- Bars a breaker from being closed while its disconnector is between its two end positions. It turns with the disconnector's shaft and blocks the tip of a screw on a lockout lever.
- Datum: the axis of the 25 mm shaft, seen from the right, with the rear of the machine to the right. Opening turns the shaft 55° clockwise.
- The part sits on the right end face of a steel hub, 34 mm across.
- The screw is M6 and parallel to the shaft, 9 mm to the left of the axis and 33 mm below it. It moves toward the hub when someone tries to close the breaker.
- It must be blocked from 2° to 48°, and pass freely at 0° and at 55°. At 0° a gap of 0.7 mm to the part's edge is wanted.
- Load: a barred pull puts 31.5 N m on the lockout lever, or 31.5 / 0.070 = 450 N along the screw.
- Outdoors. 1,000 a year.

A flat sector is enough: the screw meets its face in the middle of the swing and passes its edges at the ends.

The screw's centre is 34.2 mm from the axis. At 0° the leading edge stands 6.3° short of it, so 34.2 x sin 6.3° − 3 gives the gap of 0.7 mm. The sector is 38° wide. It covers part of the screw from about 1° to 49°, and at 55° its other edge has gone 3.4 mm past. The radius of 42 mm reaches 4.8 mm beyond the screw.

The plate is 6 mm thick. The 450 N acts 17.2 mm outside the hub's edge, where the sector is 11.7 mm wide: 7.7 N m on 70 mm³ is 110 MPa. In 4 mm plate it would be about 250 MPa, and mild steel would bend.

Round the 25.4 mm hole, a 34 mm disc matches the hub, to which it is welded. It is laser-cut from S235, which welds easily, and painted together with the hub.

CAD program (CadQuery, mm):

```python
"""Lockout sector. It turns with the disconnector's shaft, and stands before the lockout lever's screw except at the two ends."""

import cadquery as cq
from math import cos, radians, sin


def polar(radius, angle):
    return (radius * cos(radians(angle)), radius * sin(radians(angle)))


SWITCH_SHAFT_D = 25
HUB_D = 34
STOP_THICK = 6
SECTOR_RADIUS = 42
SECTOR_ANGLES = (261, 299)

start, end = SECTOR_ANGLES

hub = cq.Workplane("XY").circle(HUB_D / 2).extrude(STOP_THICK)
bore = cq.Workplane("XY").circle((SWITCH_SHAFT_D + 0.4) / 2).extrude(STOP_THICK)

sector = (
    cq.Workplane("XY")
    .moveTo(0, 0)
    .lineTo(*polar(SECTOR_RADIUS, start))
    .threePointArc(polar(SECTOR_RADIUS, (start + end) / 2), polar(SECTOR_RADIUS, end))
    .close()
    .extrude(STOP_THICK)
    .union(hub)
    .cut(bore)
)

result = sector
```
